A support inside a chain case, one of four that carry its lid.

- Base: a 6 mm plate with a countersunk M6 hole on the part's axis.
- Lid: 2 mm sheet with a clearance hole for M6 on the same axis. Technicians remove it from outside.
- The lid has a wall 34 mm deep round its rim. The wall presses on a soft foam gasket, 6 mm thick, which lies on the plate. The gasket seals properly when pressed to two thirds of its thickness.
- The gasket pushes the lid away with about 30 N, so 8 N for each support.
- Chains and walls leave a free radius of 14 mm round the axis. At two of the supports the gasket's straight inner edge is nearer, 11 mm from the axis.
- Greasy inside, dust and rain outside.
- 2,400 a year.

The length does the real work here. The gasket should end up 4 mm thick and the lid's wall is 34 mm deep, so the lid must stop 38 mm from the plate. With a solid stop there, a technician can't crush the foam by overtightening.

The load of 8 N is trivial, so stock and threads set the section. Square 6061-T6 bar of 16 mm leaves 5 mm of metal beside an M6 thread, and its corners reach 11.3 mm from the axis, inside the free 14. Flats also let a spanner hold it while its screw is tightened. At the two supports beside the gasket, one flat must face the foam: that leaves 3 mm between them, where a corner would press 0.3 mm into it.

Each end has its own M6 thread, 12 mm deep, so the lid comes off while the support stays on the plate. The two drillings end 8 mm apart, which keeps the screws from meeting. It is sawn, then drilled and tapped in a jig.

CAD program (FreeCAD, mm):

```python
"""Case post."""

import FreeCAD as App
import Part
from FreeCAD import Vector

SIDES = (-1, 1)
PITCH = {3: 0.5, 4: 0.7, 5: 0.8, 6: 1, 8: 1.25}
POST = 16
CASE_POST_L = 38
CASE_POST_TAP = 12


def holes(shape, places, d, depth):
    for point, way in places:
        shape = shape.cut(Part.makeCylinder(d / 2, depth, point, -way))
    return shape


def tapped(shape, places, d, depth):
    """Blind threads, drilled three pitches deeper."""
    shape = holes(shape, places, d, depth)
    return holes(shape, places, d - PITCH[d], depth + 3 * PITCH[d])


post = Part.makeBox(POST, CASE_POST_L, POST, Vector(-POST / 2, -CASE_POST_L / 2, -POST / 2))
post = tapped(post, [(Vector(0, s * CASE_POST_L / 2, 0), Vector(0, s, 0)) for s in SIDES], 6, CASE_POST_TAP)

result = post
Part.show(result)
```
